Seven cables and air lines, up to 4.5 mm thick and 14 mm as a bundle, pass through the forearm-roll reducer of a robot. Their plugs, 9 mm across, are threaded through one at a time. Keep them off the reducer's spinning input shaft.

Zero is the front face of the neck's web; the reducer lies on the negative side. The web has a 22 mm bore down to -5.5, and twelve clearance holes on a 40 mm circle, the first at 15°, for the M3 screws into the reducer's output at -8. In front of the web there is room 47 mm across. The shaft, bored 19 mm, runs from -7 to -63.5, and its pulley ends at -74.5. The shaft turns at up to 2,900 rpm.

Allow for 80 N sideways at the free end. Dry, 0 to 45 °C; 300 a year.

The web's screws are already there, so the tube gets a flange that they clamp: 46 mm across and 2 mm thick, with twelve 3.4 mm holes. It needs no fixings of its own. A spigot, 21.94 mm across and 4 long, centres it in the web.

The 19 mm shaft leaves little room. A tube of 17 mm outside and 15 inside stands 1 mm clear of the shaft and takes the 14 mm bundle. The wall is only 1 mm, so I check the bend from the spigot's end, 74 mm: 80 x 74³ / (3 x 69,000 x 1,615) = 0.1 mm. That leaves 0.9 mm to the shaft.

The tube ends at -78, 3.5 mm past the pulley. Both mouths are chamfered, the one at the flange by 1.2 mm.

Spigot and tube must run true to each other, so I turn them in one chucking from 6061-T6 bar and drill the screw holes on the mill.

The part in build123d (millimetres):

```python
"""J4 cable tube. z = 0 seats on the neck's web, under the output screws. It stands 1 clear of the spinning shaft, and gives 0.1 under 80 N at its end."""

import math
from typing import NamedTuple
from build123d import *

LEAD_IN = 0.5
PILOT_PLAY = 0.06  # on the diameter, in an H7 bore; it comes off the spigot
PITCH = {2.5: 0.45, 3: 0.5, 4: 0.7, 5: 0.8, 6: 1, 8: 1.25, 12: 1.75, 16: 1.5}
CLEAR = {2.5: 2.9, 3: 3.4, 4: 4.5, 5: 5.5}


class Reducer(NamedTuple):
    """A closed strain wave unit with crossed rollers. z = 0 is its flange's face on the input side; the output looks up."""

    size: int
    ratio: int
    rated: float
    peak: float
    flange: tuple  # diameter, thickness, bolt circle, screws, thread
    body: tuple  # diameter, depth under the flange
    output: tuple  # diameter, height, bolt circle, screws, thread, pilot recess, depth of the threads
    shaft: tuple  # diameter, bore, its end under the flange, its end above
    drive: tuple  # the pulley's end of the shaft: diameter, bolt circle, M3 screws
    grams: tuple  # housing, output, shaft


R17 = Reducer(17, 50, 16, 34, (84, 7, 74, 12, 3), (64, 28.5), (54, 20, 40, 12, 3, 29, 4.5), (24, 19, 35.5, 21), (32, 25.5, 6), (680, 200, 120))
R17_FLAT = Reducer(17, 80, 15, 29, (76, 4, 70, 8, 3), (62, 0), (42, 24, 30, 8, 3, 20, 6), (14, 0, 2.5, 19), (22, 16, 4), (290, 135, 35))
FLAT_FLANGE = (66, 28)  # the flat unit's flange is oblong: width, corner radius
SLEEVE_D, SLEEVE_BORE, SLEEVE_L, SLEEVE_FLANGE, SLEEVE_SPIGOT = 17, 15, 78, (46, 2), (22, 4)  # the J4 cable tube


def half_section(points):
    """A face through (radius, height) or (radius, height, corner radius)."""
    face = Face(Wire.make_polygon([p[:2] for p in points]))
    for p in points:
        if len(p) > 2:
            face = face.fillet_2d(p[2], [face.vertices().sort_by_distance(p[:2])[0]])
    return face


def turned(plane, points):
    """A half section turned about the plane's normal."""
    return Solid.revolve(Plane.XZ * half_section(points), 360, Axis.Z).moved(plane.location)


def level(z, way=1, x=0.0, y=0.0):
    return Plane((x, y, z), x_dir=(1, 0, 0), z_dir=(0, 0, way))


def circle_of(pcd, count, start=0.0):
    return [(pcd / 2 * math.cos(a := math.radians(start + k * 360 / count)), pcd / 2 * math.sin(a)) for k in range(count)]


def bolt_ring(sizes):
    """The screws of a reducer, hub or stub, from its (.., .., bolt circle, screws, ..)."""
    if sizes == R17_FLAT.flange:
        return [at for at in circle_of(sizes[2], 12, 15) if abs(at[1]) < FLAT_FLANGE[1]]
    return circle_of(sizes[2], sizes[3], 15 if sizes[3] == 12 else 0)


class Holes(NamedTuple):
    """A pattern in a face that looks out of the metal. kind: drill (through), tap (blind), tap through, ream (blind), spot (a flat floor, cleared by depth above)."""

    face: Plane
    points: list
    d: float
    depth: float
    kind: str = "drill"

    @property
    def drilled(self):
        """Diameter and depth of the drill that goes first."""
        return (round(self.d - PITCH[self.d], 2), self.depth + 2.2 * PITCH[self.d]) if self.kind == "tap" else (self.d - 0.2, self.depth + 0.8)

    def cutters(self):
        section = [(0, 0), (self.d / 2, 0), (self.d / 2, self.depth if self.kind == "spot" else -self.depth)]
        if self.kind in ("tap", "ream"):
            d, depth = self.drilled
            section += [(d / 2, -self.depth), (d / 2, -depth), (0, -depth - d / 2 * math.tan(math.radians(20)))]
        else:
            section.append((0, section[-1][1]))
        tool = turned(Plane.XY, section)
        return [tool.moved(self.face.location * Pos(p)) for p in self.points]

    def places(self, lift=0.0):
        return [self.face.location * Pos(*p, lift) for p in self.points]

    def threads(self):
        return [{"male": False, "d": self.d, "pitch": PITCH[self.d], "from": list(self.face.from_local_coords(p)), "to": list(self.face.from_local_coords((*p, -self.depth)))} for p in self.points]


def machine(*features):
    """Cuts the features out of the part that is being built."""
    add([tool for feature in features for tool in feature.cutters()], mode=Mode.SUBTRACT)


def chamfered(section):
    """A half section through (radius, height) or (radius, height, chamfer), with the chamfers cut."""
    points = []
    for a, b, c in zip(section[-1:] + section[:-1], section, section[1:] + section[:1]):
        if len(b) == 2:
            points.append(b)
        else:
            points += [tuple(u + (v - u) * b[2] / math.dist(b[:2], other[:2]) for u, v in zip(b[:2], other[:2])) for other in (a, c)]
    return points


def turn(section):
    """Turns a half section about z, in the part that is being built."""
    revolve(Plane.XZ * Face(Wire.make_polygon(chamfered(section))), Axis.Z)


SLEEVE_SECTION = [
    *((SLEEVE_BORE / 2, SLEEVE_FLANGE[1], 1.2), (SLEEVE_FLANGE[0] / 2, SLEEVE_FLANGE[1], 0.3), (SLEEVE_FLANGE[0] / 2, 0), ((SLEEVE_SPIGOT[0] - PILOT_PLAY) / 2, 0)),
    *(((SLEEVE_SPIGOT[0] - PILOT_PLAY) / 2, -SLEEVE_SPIGOT[1], LEAD_IN), (SLEEVE_D / 2, -SLEEVE_SPIGOT[1]), (SLEEVE_D / 2, -SLEEVE_L), (SLEEVE_BORE / 2, -SLEEVE_L, LEAD_IN)),
]
SLEEVE_HOLES = Holes(level(SLEEVE_FLANGE[1]), bolt_ring(R17.output), CLEAR[3], SLEEVE_FLANGE[1])

with BuildPart() as tube:
    turn(SLEEVE_SECTION)
    machine(SLEEVE_HOLES)

result = tube.part
```
